- Carries a drone's levelled camera mount below four rubber dampers. Datum: plate centre, x across, y along, mm.
- Dampers: snap-in silicone balls at (±72, ±45), with 9 mm necks grooved for a 1.9 mm plate.
- Two hangers below, each held by two 2.9 mm tapping screws from above, at x ±16, y ±74.
- Between the hangers a camera frame, 122 x 132 and 30 high, turns 30 degrees each way about a y axis 39 mm under the plate.
- Hanging mass: 1.6 kg. A heavy landing makes that about 100 N.
- Outdoors; as light as possible.
- 100 a year.

The turning frame shapes this plate. At 30 degrees its upper corner rises 61 sin 30 + 15 cos 30 = 43.5 mm above the axis, 4 mm past the plate's underside. So the middle has to be open. A window of 108 x 137 leaves about 5 mm beside that corner as it swings through, and 2.5 mm at the frame's ends, and saves most of the weight.

What remains is a frame of 130 x 170 with rails 11 and 16.5 mm wide, plus ears 18 wide that reach out to the dampers. The grooves set the thickness at 1.9 mm.

In the heavy landing each hanger screw carries 25 N. The side rails can twist, so its lever runs out to the damper: 72 - 16 = 56 mm. Through the end rail's width less its 3.2 mm hole, that is about 175 MPa. I take 6061-T6, which yields near 276 but is guaranteed only to 240. End rails of 12.5 mm would see about 250 MPa and might stay bent after such a landing, so I widen them outward, clear of the turning frame. The plate is flat, so laser cutting does it all. Corners are rounded 7 mm, and it is anodised.

CAD program (FreeCAD, mm):

```python
"""Damper plate."""

import FreeCAD as App
import Part
from FreeCAD import Vector

CLEAR = {2.2: 2.7, 2.9: 3.2, 3: 3.4, 4: 4.5}
PLATE_T = 1.9
DAMPERS = (144, 90)
DAMPER_NECK = 9
DAMPER_FRAME, DAMPER_WINDOW = (130, 170), (108, 137)  # the end rails are the wider, for a heavy landing
HANGER_SCREWS, HANGER_SCREW_Y = 32, 74


def rod(d, start, end, at=((0, 0),)):
    """Round bosses at these places, from start to end along z."""
    return [Part.makeCylinder(d / 2, abs(end - start), Vector(u, v, min(start, end))) for u, v in at]


def corners(width, length):
    return [(u * width / 2, v * length / 2) for u, v in ((1, 1), (-1, 1), (-1, -1), (1, -1))]


def plate(width, length, y=0):
    """Plate centred on x = 0 and on this y, standing on z = 0."""
    return Part.makeBox(width, length, PLATE_T, Vector(-width / 2, y - length / 2, 0))


HANGER_HOLES = corners(HANGER_SCREWS, 2 * HANGER_SCREW_Y)

part = plate(*DAMPER_FRAME)
part = part.multiFuse([plate(DAMPERS[0] + 18, 18, y) for y in (-DAMPERS[1] / 2, DAMPERS[1] / 2)])
part = part.cut(plate(*DAMPER_WINDOW)).removeSplitter()
part = part.makeFillet(7, [e for e in part.Edges if e.BoundBox.ZLength > PLATE_T / 2])
part = part.cut(rod(CLEAR[2.9], 0, PLATE_T, HANGER_HOLES))
part = part.cut(rod(DAMPER_NECK, 0, PLATE_T, corners(*DAMPERS)))

result = part
Part.show(result)
```
